- Rocking piece that takes a garage jack's handle and works its two pump plungers.
- Datum: pivot axis on the centre plane, x up the handle, z toward the car, handle at its upper stop. It swings down 43°.
- Pivots: 13.8 mm pins, from y = ±83 in to ±66.5.
- Side plates: from y = ±88 out to ±93, with pivot bosses that reach in to ±83. Where the yoke's lugs swing past, the plates' edge is at most 24 mm from the pivot axis.
- Plungers: heads at y = ±27, pressed 30 mm along x by a 20 mm roller, 109 mm long, on a 12 mm pin at x 15, z −38. Together they push back with 9.5 kN.
- Handle: 32 mm, its end at x 42.5. It twists two turns but must not pull out. It has a groove 9 mm wide, 23 mm across, at x 53.
- A 22 mm universal joint lies along x through the pivot, ending at x 41. It must not flop when the handle is out.
- Upper stop: a 16 mm cross bar at x −6, z 24.
- The hand gives 450 N at x 1,065.
- 8,000 a year.

Socket, pivots, roller ears and stops all point different ways, so one ductile iron sand casting replaces a welded cluster. It parts on the handle's mid-plane, and its walls have draft.

The handle's socket is bored 32.5 mm from x 41 to 112, a long grip against the 450 N push. Its wall is 4.75 mm, with a thicker bead at the mouth. Below it a 25 mm pilot bore surrounds the joint's hub and holds it in line for the handle to find.

An M8 screw in a pad under the socket runs in the handle's groove, so the handle twists but stays in.

Two wings, 16 mm thick, reach out to the pivots, where 14 mm holes are reamed 18 mm deep. The middle is left open for the joint and pumps. Ears 15 mm thick, backed by ribs, carry the roller's pin, and their outer faces are spot faced for its clips. Two horns meet the cross bar at the upper stop.

The model, in CadQuery:

```python
"""Yoke."""

from math import cos, radians, sin, tan
import cadquery as cq

PLATE = 5
INSIDE = 88  # half the room between the side plates
OUTSIDE = INSIDE + PLATE
PIVOT_BOSS = (32, 27, 8, 10)
JOINT_UPPER = 41
POINT = 1 / tan(radians(59))  # a drill's point, for each mm of radius
HANDLE_SWING = 43
ROLLER_ARM = 41
ROLLER_PIN_D = 12
EAR_Y = 55
EAR_T = 15
EAR_SPOT = 30
EAR_FACE = EAR_Y + EAR_T - 2.5
SOCKET_D, SOCKET_FROM, SOCKET_TO, YOKE_T, YOKE_W, YOKE_PIN_D, YOKE_PIN_DEEP = 42, 32, 112, 16, 80, 14, 18
SET_SCREW_X, SET_SCREW_Z, PILOT_D = 53, -27, 25
BAR_D, BAR_BACK, BAR_W, HORN_L = 16, 6, 24, 18  # the handle's upper stop
HANDLE_D = 32
DRAFT = 1.5
SIDES = (-1, 1)


def point_at(origin, length, angle):
    return origin[0] + length * cos(radians(angle)), origin[1] + length * sin(radians(angle))


ROLLER_AT = point_at((0, 0), ROLLER_ARM, HANDLE_SWING / 2 - 90)


def turned(*outline):
    """A round body from its (radius, z) outline."""
    return cq.Workplane("XZ").polyline(outline).close().revolve(360, (0, 0, 0), (0, 1, 0))


def drilled(at, along, d, depth, tap=None, tap_depth=0):
    """The room that drills, taps and reamers take out."""
    r = d / 2
    mouth = [(tap / 2, 0), (tap / 2, tap_depth), (r, tap_depth)] if tap else [(r, 0)]
    room = turned((0, 0), *mouth, (r, depth), (0, depth + r * POINT))
    return cq.Workplane(obj=room.val().moved(cq.Plane(origin=at, normal=along).location))


def block(x, y, length, width, r, height, taper):
    """A drafted block with rounded corners, from the parting plane."""
    outline = cq.Sketch().rect(length, width).vertices().fillet(r)
    return cq.Workplane("XY", origin=(x, y, 0)).placeSketch(outline).extrude(height, taper=taper)


YOKE_Y = OUTSIDE - PIVOT_BOSS[3] - 1


def yoke_casting():
    """Parted at z = 0."""
    r, drop = SOCKET_D / 2, tan(radians(DRAFT))
    half = [(100, 17), (50, YOKE_W), (0, YOKE_W), (0, EAR_Y), (27, EAR_Y), (27, 30), (SOCKET_FROM + 2, 17)]
    wings = (
        cq.Sketch()
        .polygon([*half, *[(x, -y) for x, y in reversed(half)], half[0]])
        .vertices(">>X[1] or >>X[3]")
        .fillet(6)
    )
    casting = cq.Workplane("XY").placeSketch(wings).extrude(YOKE_T / 2, taper=3).mirror("XY", union=True)
    socket = turned((0, SOCKET_FROM - 0.8), (r, SOCKET_FROM), (r, SOCKET_TO - 8), (r + 2.5, SOCKET_TO - 5.5), (r + 2.5, SOCKET_TO - 1.5), (r + 1, SOCKET_TO), (0, SOCKET_TO))
    casting = (
        casting.union(socket.rotate((0, 0, 0), (0, 1, 0), 90))
        .edges("|X")
        .filter(lambda e: e.Length() > 50 and abs(e.Center().z) < YOKE_T / 2 + 1)
        .fillet(4)
    )
    # pad for the set screw
    casting = casting.union(cq.Workplane("XY", origin=(SET_SCREW_X, 0, 0)).circle(9).extrude(SET_SCREW_Z, taper=3))
    for s in SIDES:
        # rib behind the roller's ear
        rib_y = s * (EAR_Y + EAR_T / 2 + 1)
        casting = (
            casting.union(block(36, rib_y, 40, EAR_T - 4, 3, -20, 3))
            .edges(cq.selectors.BoxSelector((15, rib_y - 6.5, -YOKE_T / 2 - 0.1), (57, rib_y + 6.5, -YOKE_T / 2 + 0.1)))
            .fillet(2)
        )
        boss = turned((0, EAR_Y + 2), (15, EAR_Y + 3), (15, YOKE_Y), (0, YOKE_Y))
        casting = casting.union(boss.rotate((0, 0, 0), (1, 0, 0), -90 * s))
        # ear for the roller
        casting = casting.union(block(ROLLER_AT[0] - 0.5, s * (EAR_Y + EAR_T / 2), 26, EAR_T, 2, ROLLER_AT[1] - 12, 1.1))
        # lug that swings past behind the side plate's rear end
        casting = casting.union(block(36, s * 84, 14, 24, 3, -14, 3))
        # horn that meets the cross bar
        horn_x = BAR_D / 2 - BAR_BACK + HORN_L / 2 - BAR_W * drop
        casting = casting.union(block(horn_x, s * (YOKE_Y - 8), HORN_L, 14, 2, BAR_W + 3, DRAFT))
    return casting


yoke = yoke_casting()
joint = cq.Workplane("YZ", origin=(JOINT_UPPER, 0, 0))
yoke = yoke.cut(joint.circle(HANDLE_D / 2 + 0.25).extrude(SOCKET_TO))
yoke = yoke.cut(joint.circle(PILOT_D / 2).extrude(-JOINT_UPPER))  # holds the universal joint in line while the handle is out
for s in SIDES:
    # spot faces for the circlips
    yoke = yoke.cut(cq.Workplane("XZ", origin=(ROLLER_AT[0], s * EAR_FACE, ROLLER_AT[1])).circle(EAR_SPOT / 2).extrude(-s * 10))
    yoke = yoke.cut(drilled((0, s * YOKE_Y, 0), (0, -s, 0), YOKE_PIN_D, YOKE_PIN_DEEP))
yoke = yoke.cut(drilled((ROLLER_AT[0], -EAR_Y - EAR_T, ROLLER_AT[1]), (0, 1, 0), ROLLER_PIN_D, 2 * (EAR_Y + EAR_T) + 2))
yoke = yoke.cut(drilled((SET_SCREW_X, 0, SET_SCREW_Z), (0, 0, 1), 6.8, 18, tap=8, tap_depth=15))

result = yoke
```
